A drum motor at the top of a sack conveyor is fed by one lead, 8 in diameter, that comes up through the vehicle's deck. Guide and protect that lead along the inside of the conveyor's left side plate.

Datum: y = 0 at the foot roller's axis, rearwards; z from the floor.

- Roller axes: foot (0, 433), crest (1,752, 1,929), drum (2,447, 1,929). Their shafts are 25 thick and reach the plate; the rollers end 15 short of it.
- Deck: z = 260 to 280, with a 30 hole at y = 77, its centre 6 from the plate's inner face.
- The belt runs round the rollers, and its edges run 20 from the plate; with the belt's tolerance and its play in the guides, 16 at the least.
- At the crest, a belt guide on the plate comes up to 38 below the line of the roller axes.

The lead must be replaceable by pulling. Dust and sack fibres are everywhere. Six a year.

Fibres and a moving belt would soon wear an open lead, so it runs in a steel tube of 12 × 1, bent from one length of about 3.04 m. The 10 bore leaves 1 all round the lead.

The tube touches the plate, where saddle clips can hold it. It is then 12 deep and passes the roller ends with 3 to spare and the belt's edge with 8, or 4 at the worst.

In height there is a gap to find. The shafts reach 12.5 below the roller line, and the belt guide comes up to 38 below it. With its centre 28 below the line, the tube clears the crest roller's shaft by 14 and the guide by 4.

It starts inside the deck's hole, rises upright, turns 49.5° into the slope and 40.5° back to level, and ends 60 before the drum's axis. Two bends, both in one plane, are simple to make. Their radius of 48 is six times the lead's diameter, so a new lead pulls through.

Bare cut edges at the tube's ends would skin the lead as it is pulled and wear it afterwards. Both ends are therefore deburred, and a rubber bush with a bore of 8.4 is pushed into each before the lead goes in. The bushes leave 0.2 all round the lead, so it still slides.

The model, in build123d:

```python
"""Conduit. Here y = 0 lies 153 ahead of the foot roller's axis, and x = 0 in the conveyor's middle; z is from the floor."""

import math
from build123d import *

DECK = 280
DECK_T = 20
UNDER = DECK - DECK_T
CONVEYOR_X = 390
SIDE_T = 10
INFEED_Z, TAIL_Y, FOOT_Y, INCLINE, INCLINE_RUN, TOP_RUN = 433, -1075, 153, 40.5, 2304, 695
CONDUIT_D, CONDUIT_WALL, CONDUIT_BEND, CONDUIT_DROP = 12, 1, 48, 28  # the drum motor's lead runs in it, so far under the rollers' line


def cos(degrees):
    return math.cos(math.radians(degrees))


def sin(degrees):
    return math.sin(math.radians(degrees))


def polar(r, degrees, centre=(0, 0)):
    return centre[0] + r * cos(degrees), centre[1] + r * sin(degrees)


CUT = Mode.SUBTRACT


def beside(line, offset):
    """A polyline shifted to its left, and the angle that it turns left at each corner."""
    runs = [math.degrees(math.atan2(b[1] - a[1], b[0] - a[0])) for a, b in zip(line, line[1:])]
    turns = [0, *((b - a + 180) % 360 - 180 for a, b in zip(runs, runs[1:])), 0]
    return [polar(offset / cos(turn / 2), run + turn / 2 + 90, p) for p, run, turn in zip(line, runs[:1] + runs, turns)], turns


BELT_DUCT = (CONVEYOR_X - SIDE_T - CONDUIT_D / 2, 230)
CREST = polar(INCLINE_RUN, INCLINE, (FOOT_Y, INFEED_Z))
ROLLERS = [(TAIL_Y, INFEED_Z), (FOOT_Y, INFEED_Z), CREST, (CREST[0] + TOP_RUN, CREST[1])]  # tail, foot, crest, head
CONDUIT_PATH = [(*BELT_DUCT, UNDER + 2), (*BELT_DUCT, INFEED_Z - CONDUIT_DROP / cos(INCLINE) + (BELT_DUCT[1] - FOOT_Y) * sin(INCLINE) / cos(INCLINE))]
CONDUIT_PATH += [(BELT_DUCT[0], *beside(ROLLERS, -CONDUIT_DROP)[0][2]), (BELT_DUCT[0], ROLLERS[3][0] - 60, CREST[1] - CONDUIT_DROP)]
corners = CONDUIT_PATH
radius = CONDUIT_BEND
d = CONDUIT_D
wall = CONDUIT_WALL

with BuildLine(mode=Mode.PRIVATE) as path:
    FilletPolyline(*corners, radius=radius)
with BuildPart() as tube:
    with BuildSketch(Plane(corners[0], z_dir=Vector(corners[1]) - Vector(corners[0]))):
        Circle(d / 2)
        Circle(d / 2 - wall, mode=CUT)
    sweep(path=path.line)

result = tube.part  # both ends are deburred, and a rubber bush with a bore of 8.4 is pushed into each
```
